- What it does: hangs under a castor arm and takes the push of a link that ties this arm to another one. One per robot, 50 a year.
- Datum: the arm's flat underside, directly below the arm's pivot.
- Arm: 25 thick, with two 6.6 mm through holes 24 apart, fore and aft. M6 × 40 screws come down through them.
- Link pin: 12 mm, across the robot, 15.5 below the datum. It turns in a dry bush, 14 outside and 12 long with a 1 mm flange; a 1 mm shim lies on the other side.
- Link plates: one each side, inner faces 14.4 apart.
- Load: up to 2.5 kN along the link, rearward and 14° downward. The arm swings ±4.5°.
- Room: a steel plate lies 33 below the datum. A rubber buffer, 30 across, stands on it behind the ear; its near side is 24 behind the pivot, its top 3 below the datum.
- Dry indoor air, some floor dust.

This is a short cut of flat bar, 40 × 12 mm in 6061, with three holes made in a jig. The 12 mm thickness takes the 11 mm of bush behind the flange and, with flange and shim, leaves 0.4 mm between the link plates.

The long side lies fore and aft, along the push, so the foot resists tipping over its full 40 mm. The eye is reamed to 14 mm, 15.5 mm from the foot. I stop the bar 6 mm beyond it, at 28.5 mm, which leaves 4.5 mm over the steel plate before the arm swings. With the arm fully raised, the ear's lower rear corner passes the rubber buffer by only 0.8 mm, so a wider bar won't do.

Two M6 threads run down past the eye with 2 mm of wall between them. The screws reach 15 mm into them. Tightened to 9 kN each, less the link's downward pull of 0.6 kN, they hold 2.6 kN at a friction of 0.15, against 2.4 kN along the joint. The bush sees 2,500/(12 × 12) = 17 MPa.

The model, in build123d:

```python
"""Tail ear, drawn upside down: z = 0 is its foot on the arm's underside, and z runs downward from there; x lies fore and aft."""

from collections import namedtuple
from build123d import *

UP = (Align.CENTER, Align.CENTER, Align.MIN)
DOWN = (Align.CENTER, Align.CENTER, Align.MAX)
SIDES = (1, -1)
PITCH = {3: 0.5, 4: 0.7, 5: 0.8, 6: 1, 8: 1.25}  # ISO 261 coarse threads
LEAD_IN = 0.5
PLATE_Z, PLATE_T = 59, 8
PLATE_TOP = PLATE_Z + PLATE_T
CASTOR_H = 100
ARM_T = 25
PIVOT_Z = CASTOR_H + ARM_T / 2
NOSE_PIVOT_Z = PLATE_TOP + ARM_T / 2
NOSE_CRANK, TAIL_CRANK, EAR_RIM = 36, 28, 13  # the link's pins lie over the nose arm's pivot and under the tail arm's
PIN_D = 12
BUSH_D = 14
LUG_W = 40
LUG_T = 12
LUG_H = 60
LUG_SCREWS = 24
Bore = namedtuple("Bore", "kind d depth at")


def bores(kind, d, depth, face, spots=((0, 0),)):
    """Drilled, reamed or tapped holes at spots of a face."""
    return [Bore(kind, d, depth, face * Pos(*spot)) for spot in spots]


def drill_for(bore):
    """Diameter and depth of the drill that starts a hole."""
    if bore.kind == "tap":
        return round(bore.d - PITCH[bore.d], 1), bore.depth + 3 * PITCH[bore.d]
    return (bore.d - 0.2, bore.depth) if bore.kind == "ream" else (bore.d, bore.depth)


def sink(places, d, depth):
    """A flat-bottomed hole under each place, in the part being built."""
    with Locations(*places):
        Cylinder(d / 2, depth, align=DOWN, mode=Mode.SUBTRACT)


def drill(holes):
    """Cuts a table of holes in the part being built."""
    for kind, d, depth in dict.fromkeys(hole[:3] for hole in holes):
        alike = [hole for hole in holes if hole[:3] == (kind, d, depth)]
        mouths = [hole.at for hole in alike]
        sink(mouths, d, depth)
        if kind == "tap":
            sink(mouths, *drill_for(alike[0]))
        if kind == "ream":
            with Locations(*mouths):
                Cone(d / 2, d / 2 + LEAD_IN, LEAD_IN, align=DOWN, mode=Mode.SUBTRACT)


def face_y(y):
    """A face that looks along -y, with spots (x, z)."""
    return Pos(0, y, 0) * Rot(90, 0, 0)


def under(z):
    """A face that looks down, with spots (-x, y)."""
    return Pos(0, 0, z) * Rot(0, 180, 0)


LUGS = {"Pivot lug": (PIN_D, PIVOT_Z - PLATE_TOP, LUG_H), "Nose lug": (PIN_D, NOSE_PIVOT_Z - PLATE_TOP, ARM_T),
        **{name: (BUSH_D, crank - ARM_T / 2, crank - ARM_T / 2 + EAR_RIM) for name, crank in (("Nose ear", NOSE_CRANK), ("Tail ear", TAIL_CRANK))}}
LUG_BORES = {name: bores("ream", d, LUG_T + 2, face_y(-LUG_T / 2), [(0, eye)]) + bores("tap", 6, 17, under(0), [(s * LUG_SCREWS / 2, 0) for s in SIDES])
             for name, (d, eye, _) in LUGS.items()}
name = "Tail ear"

with BuildPart() as part:
    Box(LUG_W, LUG_T, LUGS[name][2], align=UP)
    drill(LUG_BORES[name])

result = part.part
```
